Torque leaves a robot's shoulder-size joint through this part: 130 N m at peak, from a bearing's inner ring into the next link. Take the floor of that link's collar as z = 0; it is a ledge round a 92 mm opening. The collar has a 104 mm bore, twelve radial countersunk M4 screw holes at z = 10.6 and a hole for a 3 mm dowel at 49 mm radius, which the screws straddle. The inner ring faces it at z = 6 with a 55 mm land and eight M5 threads on a 45 mm circle; the fixed outer ring, 78 mm across, starts at z = 8, and the fixed housing at z = 17. It must also hold a 15 mm hollow shaft on the axis and anchor the seven wires that come out of it, which twist by up to a turn each way. Make 2,000 a year.

The part is a cup: a 6 mm web bolts to the inner ring, and a rim runs back around the fixed outer ring with 5 mm of radial room. It is turned from 7075-T6 bar, because all its torque passes through threads and screw seats in thin sections.

Eight M5 screws share 130 / 0.0225 / 8 = 722 N each by friction. In the rim, twelve M4 screws see 208 N each from torque; at the base, the shoulder's peak can bend the seam instead and put about twice that on the worst screw. The threads for these M4 screws lie at z = 10.65, 0.05 mm above the collar's countersinks, so the screws draw the flange onto the floor. The rim is 8 mm thick, which gives those threads two diameters of length. It ends at z = 16.4, 0.6 mm short of the housing.

A 1.2 mm deep pilot centres the flange on the 55 mm land. A hub extends 8.5 mm below the web, so the hollow shaft has 13.5 mm of bonded length.

Beyond the hub, one side is left standing as a tongue with a 3 mm seat and a bead, so a cable tie cannot slip off.

The model, in CadQuery:

```python
"""Shoulder output flange, in the frame of its seam: z = 0 lies 4 mm above the floor of the link's collar."""

import math
import cadquery as cq

PLAY = 0.04
BOND = 0.02
LEAD_IN = 0.4
SEAM_GAP = 0.6
LINER = 0.5  # wall of the nylon tube that guards the wires in a hollow shaft
TIE_SEAT, TIE_BEAD, TIE_TROUGH = 3, 1.2, 1.8  # width of the cable tie's seat, width of the bead beyond it, depth of the trough for the wires
FLANGE_PILOT = 1.2

ring = 13
spigot, sink, shoulder, dowel = 104, 4, 6, 3
seam_screw_count, seam_screw_m = 12, 4
flange_web, flange_bore, flange_hub, tube = 6, 88, 8.5, 15
flange_screw_count, flange_screw_clearance, flange_screw_circle = 8, 5.5, 45
land = 55
DOWEL_LENGTH, DOWEL_PROUD = 6, 2.5

socket_r = spigot / 2
spigot_r = socket_r - PLAY / 2
tube_r = tube / 2
cable_r = tube_r - 1.1 - LINER


def chamfered(corners):
    """The corners of a closed outline; one given as (r, z, size) is broken by that size."""
    points = []
    for before, corner, after in zip(corners[-1:] + corners[:-1], corners, corners[1:] + corners[:1]):
        if len(corner) == 2:
            points.append(corner)
            continue
        for other in (before, after):
            share = corner[2] / math.dist(corner[:2], other[:2])
            points.append((corner[0] + share * (other[0] - corner[0]), corner[1] + share * (other[1] - corner[1])))
    return points


# stations along the axis
face = -sink
floor = face + flange_web
tip = ring - SEAM_GAP
hub = face - flange_hub
end = hub - TIE_SEAT - TIE_BEAD
seat = tube_r + BOND / 2

output_flange_section = chamfered([
    (cable_r, end, 0.6), (tube_r + 0.8, end, 0.3), (tube_r + 0.8, hub),
    (tube_r + 2.5, hub, LEAD_IN), (tube_r + 2.5, face),
    (spigot_r, face, LEAD_IN), (spigot_r, tip),
    (flange_bore / 2, tip, LEAD_IN), (flange_bore / 2, floor + FLANGE_PILOT),
    (land / 2, floor + FLANGE_PILOT, 0.3), (land / 2, floor),
    (seat, floor, LEAD_IN), (seat, hub + 1), (cable_r, hub + 1),
])
flange = cq.Workplane("XZ").polyline(output_flange_section).close().revolve(360, (0, 0, 0), (0, 1, 0))

# The trough on the hub to which the wires are tied: the tie's seat and its flat side
tie_seat = cq.Workplane("XY", origin=(0, 0, hub - TIE_SEAT)).circle(tube).circle(tube_r).extrude(TIE_SEAT)
side = cable_r - TIE_TROUGH
trough = (
    cq.Workplane("XY")
    .box(2 * tube, 2 * tube, 2 * TIE_SEAT)
    .translate((side - tube, 0, hub - TIE_SEAT))
)
flange = flange.cut(tie_seat).cut(trough)

# flange screws
flange_screws = (
    cq.Workplane("XY", origin=(0, 0, face))
    .polarArray(flange_screw_circle / 2, 180 / flange_screw_count, 360, flange_screw_count)
    .circle(flange_screw_clearance / 2)
    .extrude(flange_web + 0.5)
)
flange = flange.cut(flange_screws)

# spigot screws
spigot_screw = (
    cq.Workplane("YZ", origin=(flange_bore / 2 - 0.3, 0, ring / 2 + 0.15))
    .circle(seam_screw_m / 2)
    .extrude(socket_r - flange_bore / 2 + 0.4)
)
for k in range(seam_screw_count):
    angle = (k + 0.5) * 360 / seam_screw_count
    flange = flange.cut(spigot_screw.rotate((0, 0, 0), (0, 0, 1), angle))

# spigot dowel
spigot_dowel = (
    cq.Workplane("XY", origin=(socket_r - shoulder / 2, 0, face))
    .circle((dowel + BOND) / 2)
    .extrude(DOWEL_LENGTH - DOWEL_PROUD)
)
flange = flange.cut(spigot_dowel)

result = flange
```
